On a toy's remote control, five keys sit on a round dial, and we want a black ring to frame it.

The dial is 45.9 mm across and stands 1.3 mm above the white face around it. The ring's seat on that face is flat and 59.67 mm across. On the side toward the handset's other keys, a panel raised by 0.6 mm begins at 60.2 mm; round more than half of the ring there is no panel, and the seat ends in a free edge where the white side drops away. The keys stand 3.3 mm above the seat. When the handset lies face down on a table, the ring should keep these keys from being pressed.

A child's thumb slides over it all the time, so there should be no edge to feel and no gap to pick at. It must stay black when scratched, and show no hollows in its glossy top. 100,000 a year.

Black that survives scratches has to go right through, so the ring is a separate moulding in black ABS.

The dial and the panel set its inside at 46 mm and its outside at 60. Both sides stand upright for 1.3 mm, level with the dial, so the joint round the dial is closed where the thumb passes. At the seat's free edge, though, a ring of 60 mm overhangs a seat of 59.67 by 0.17 mm, and a fingernail can catch under it. A ring as narrow as that seat would leave a gap of 0.27 mm at the panel instead. So the ring keeps its 60 mm, and the handset's designer is asked to widen the seat to 60.1 mm at its top, which also covers the ring's 0.05 mm of play round the dial. From the upright sides one arc runs across the top. Its crest is 3.8 mm above the seat, 0.5 mm higher than the keys, and so takes the table first.

A solid section 7 mm wide and 3.8 high would sink as it cools and mark the gloss. A groove from below, 1.8 mm deep, leaves 2 mm under the crest. It also leaves a flat foot 1.6 mm wide along each edge for the cement.

The groove's sides slope and nothing is undercut, so a plain injection mould opens along the ring's axis.

The part in build123d (millimetres):

```python
"""Handset ring."""

from build123d import *

HANDSET_RING = (46, 60)
HANDSET_RING_H = 3.8

inner, outer, high = HANDSET_RING[0] / 2, HANDSET_RING[1] / 2, HANDSET_RING_H
middle = (inner + outer) / 2
with BuildPart() as bead:
    with BuildSketch(Plane.XZ):
        with BuildLine():
            Polyline((inner + 0.03, 1.3), (inner, 0), (inner + 1.6, 0), (middle - 0.8, high - 2), (middle + 0.8, high - 2), (outer - 1.6, 0), (outer, 0), (outer - 0.03, 1.3))
            ThreePointArc((outer - 0.03, 1.3), (middle, high), (inner + 0.03, 1.3))
        make_face()
    revolve(axis=Axis.Z)

result = bead.part
```
